A lead screw in a dosing pump must have no axial play. A drive nut, fixed in a rotor and turning with it, moves the screw, and this second nut, pushed away from the first by a spring, keeps the thread loaded on one side.

- It turns with the same rotor, whose bore is a hexagon, 11 mm across flats and 31.5 mm deep from the rotor's face, and must be free to slide in it.
- The drive nut ends 12 mm from that face. The spring behind it is 9.4 mm outside, 7.2 mm inside, and gives 30 N at a length of 10 mm.
- Screw: 1/4-20 Acme, lead 1.27 mm. At its outermost position its full thread ends 30.3 mm from the face.
- Dry running, at up to 10 turns a second.
- 2,400 a year.

The spring ends 22 mm from the rotor's face and full thread can end at 30.3 mm, so an 8 mm nut is about the longest that stays fully engaged at the outer stop. It has 6.3 turns, and the 30 N load puts only about 0.4 MPa on the flanks.

Outside it is a plain hexagon, 10.9 mm across flats. The 0.1 mm of play lets it slide as the thread wears, while the rotor still turns it. One end is chamfered to enter the bore easily. The flat end gives the spring a full seat.

Acetal in a PTFE-filled grade runs dry against both the screw and the rotor. The nut is turned and tapped from bar, the hexagon is milled while a stub holds it, and the stub is then faced off.

CAD program (build123d, mm):

```python
"""Backlash nut. Run on to the screw until the spring has its length and the flats line up with the drive nut's; it then slides in the rotor's hexagon.
z = 0 at its flat end, which lies on the spring, 22 mm from the rotor's face; z runs on into the rotor."""

from build123d import *

HEXAGON = 11
LEAD_IN = 0.3
SCREW_D = 6.35
SECOND_NUT_H = 8
HEXAGON_PLAY = 0.1


def outline(plane, *points):
    with BuildSketch(plane) as sketch:
        with BuildLine():
            Polyline(*points, close=True)
        make_face()
    return sketch.sketch


def half_section(*points):
    """A section in (radius, z), to be revolved about Z."""
    return outline(Plane.XZ, *points)


def hexagon(z, across):
    with BuildSketch(Plane.XY.offset(z)) as sketch:
        RegularPolygon(across / 2, 6, major_radius=False)
    return sketch.sketch


def nut_profile(height):
    """The turned blank of a nut's hexagon, as (radius, z) from its chamfered top down."""
    r = (HEXAGON - HEXAGON_PLAY) / 2
    return [(r - LEAD_IN, height), (r + 1.2, height - 1.2 - LEAD_IN)]


height = SECOND_NUT_H

with BuildPart() as nut:
    tip, corner = nut_profile(height)
    revolve(half_section((SCREW_D / 2, 0), (corner[0], 0), corner, tip, (SCREW_D / 2, height)), Axis.Z)
    extrude(hexagon(0, HEXAGON - HEXAGON_PLAY), height, mode=Mode.INTERSECT)

result = nut.part
```
